Four of these beams carry the floor of a cargo drone's freight box. Each runs lengthwise between two cross members, 60 mm high, whose inner faces are 1270 mm apart. It is welded to them, level with them at top and bottom, and a plywood floor lies on the four beams.

In the hardest climb an inner beam carries 2250 N, spread along its length, with the frame holding it at its ends only.

Measured from the beam's middle, M8 bolts pass upright through its centre line at ±150 and ±560 mm. They join a rubber foot below to a lashing eye above. A 14 mm spacer tube round each bolt comes up from below and must bear on the beam near its top. Only the outer two beams have feet, but keep all four alike. The box may get damp. We need 80 a year.

The bending moment is 2250 × 1.27 / 8 = 357 N m. Rectangular tube in 6061, 30 × 60 × 2 mm on edge, takes it with little mass and welds to the cross members. Its 60 mm height matches the cross members.

The weakest section is at the bolt holes 150 mm from the middle, where the moment is 337 N m and about 3850 mm³ of section modulus is left: 88 MPa, against a yield of about 276 MPa. Welding softens the ends, but there the moment falls to nothing.

Each bolt has a 9 mm hole right through. The lower wall is opened to 14.5 mm, so that the spacer enters and bears on the underside of the upper wall. Tightening the bolt then can't crush the hollow tube. The beam is sawn to 1270 mm and drilled in one jig, which serves all four.

The part in CadQuery (millimetres):

```python
"""Floor beam."""

import cadquery as cq

BEAM_W = 30
BEAM_H = 60
BEAM_WALL = 2
BEAM_L = 1270
BEAM_SLEEVE_HOLE = 14.5
TIE_Y = (-560, -150, 150, 560)  # feet below, tie-downs above
CLEAR = {3: 3.2, 4: 4.5, 5: 5.5, 6: 6.6, 8: 9, 10: 11}


def box_tube(width, height, wall, length):
    """A rectangular tube along y, standing on z = 0."""
    return (
        cq.Workplane("XZ")
        .center(0, height / 2)
        .rect(width, height)
        .rect(width - 2 * wall, height - 2 * wall)
        .extrude(length / 2, both=True)
    )


def make_floor_beam():
    ties = cq.Workplane("XY").pushPoints([(0, y) for y in TIE_Y])
    holes = ties.circle(CLEAR[8] / 2).extrude(BEAM_H)
    sleeve_holes = ties.circle(BEAM_SLEEVE_HOLE / 2).extrude(BEAM_WALL)
    return box_tube(BEAM_W, BEAM_H, BEAM_WALL, BEAM_L).cut(holes).cut(sleeve_holes)


result = make_floor_beam()
```
